A robot's electrical lines plug in at one upright panel behind its base. Distances: y to the robot's right, z up from the cast foot.

| Fitted here | y, z | Opening | Screws |
|---|---|---|---|
| Motor socket | 120, 92 | 112 × 35 | M4, 130 × 32 apart |
| Weld socket | −50, 92 | 112 × 35 | M4, 130 × 32 apart |
| Signal socket | −220, 92 | 52 × 35 | M4, 70 × 32 apart |
| User socket | 35, 34 | 27 round | two M3 at 20 radius, at 45° |
| Hose grommet | −100, 36 | 36 round | none |

The foot has M6 threads 20 mm inside the panel's outer face, at y −240, −135 and 180. A cover fits over the panel with foam between them; its inside is 471 mm wide (y −273 to 198) and 128 high. Plugs are pushed in with up to 150 N. Spatter and water are about. The motor socket carries 400 V and the weld socket 600 V; the foot is earthed. Yearly need: 400.

The sockets are screwed on from outside, and nobody can hold a nut behind them once the lines are in. So the sheet itself must carry the threads. At 4 mm an M4 has nearly six turns, which settles the thickness.

The panel is an L of S235, laser-cut with all its openings and bent once. The upright is 465 mm wide and 126 high, which leaves 3 mm at the sides and 2 mm on top for the foam. The foot strip turns inward, under the cover, where its three M6 screws stay dry.

A 150 N push at socket height bends the upright at its root with 150 × 84 = 12,600 N·mm. Even if only 130 mm of width carries it, the stress is 12,600 / (130 × 4² / 6) = 36 MPa, so no ribs are needed. Edges are broken 0.25 mm and the panel is powder-coated. The 14 threads for the sockets are plugged meanwhile, and a 14 mm circle round each M6 hole stays bare on top, so that the screws earth the panel to the foot. Coated there too, it could turn live from one loose lead.

CAD program (CadQuery, mm):

```python
"""Connector panel. z = 0 lies 32 below the top of the cast foot; x points outward, and the panel's outer face is at x = 465."""

import cadquery as cq

CLEARANCE = {6: 6.6}
BRUSHED_EDGE = 0.25
PANEL_SHEET = 4
BEND_RADIUS = 4

HOSE_BUNDLE = 28
FOOT_TOP = 32
BOX_TOP = 160
COVER = 2
REAR_BOX = (360, 465, -275, 200)  # front, back, left, right
HOSE_Y = -100
PANEL = [(445, y) for y in (-240, -135, 180)]
SKIRT = BOX_TOP - COVER - FOOT_TOP - 1
PANEL_OUT = REAR_BOX[1]
SOCKET_PITCH = {"Motor socket-1": 130, "Weld socket-1": 130, "Signal socket-1": 70}
SOCKETS = {name: (PANEL_OUT, y, 124) for name, y in zip(SOCKET_PITCH, (120, -50, -220))}  # in one row, 50 or more apart
USER_SOCKET = (PANEL_OUT, 35, 66)
HOSE_GROMMET_AT = (PANEL_OUT, HOSE_Y, 68)

front, left, right = 435, REAR_BOX[2] + 5, REAR_BOX[3] - 5
edge = PANEL_OUT - PANEL_SHEET - BEND_RADIUS
inside = PANEL_OUT - PANEL_SHEET
bend_top = FOOT_TOP + PANEL_SHEET + BEND_RADIUS
top = FOOT_TOP + SKIRT + 1

# bent sheet
blank = (
    cq.Workplane("XZ", origin=(0, right, 0))
    .moveTo(front, FOOT_TOP)
    .lineTo(edge, FOOT_TOP)
    .tangentArcPoint((PANEL_OUT, bend_top), relative=False)
    .lineTo(PANEL_OUT, top)
    .lineTo(inside, top)
    .lineTo(inside, bend_top)
    .tangentArcPoint((edge, FOOT_TOP + PANEL_SHEET), relative=False)
    .lineTo(front, FOOT_TOP + PANEL_SHEET)
    .close()
    .extrude(right - left)
)

# socket openings
for name, at in SOCKETS.items():
    half = SOCKET_PITCH[name] / 2 - 9
    blank = blank.cut(
        cq.Workplane("YZ", origin=at).rect(2 * half, 35).extrude(-PANEL_SHEET).edges("|X").fillet(3)
    )


def on_bend(e):
    """The straight lines where the bend runs into the flat sheet."""
    c = e.Center()
    return e.Length() > 400 and c.x > front + 1 and c.z < top - 1


# brushed edges: all outlines of the sheet, but not the short edges across its thickness
part = (
    blank.edges()
    .filter(lambda e: e.Length() > PANEL_SHEET + 0.5 and not on_bend(e))
    .chamfer(BRUSHED_EDGE)
)

# panel screws
part = part.cut(
    cq.Workplane("XY", origin=(0, 0, FOOT_TOP)).pushPoints(PANEL).circle(CLEARANCE[6] / 2).extrude(PANEL_SHEET)
)

# user socket and its M3 coupler screws
part = part.cut(cq.Workplane("YZ", origin=USER_SOCKET).circle(27 / 2).extrude(-PANEL_SHEET))
part = part.cut(
    cq.Workplane("YZ", origin=USER_SOCKET).polarArray(20, 45, 360, 2).circle(3 / 2).extrude(-PANEL_SHEET)
)

# hose grommet
part = part.cut(cq.Workplane("YZ", origin=HOSE_GROMMET_AT).circle((HOSE_BUNDLE + 8) / 2).extrude(-PANEL_SHEET))

# M4 socket screws
for name, at in SOCKETS.items():
    part = part.cut(
        cq.Workplane("YZ", origin=at).rarray(SOCKET_PITCH[name], 32, 2, 2).circle(4 / 2).extrude(-PANEL_SHEET)
    )

result = part
```
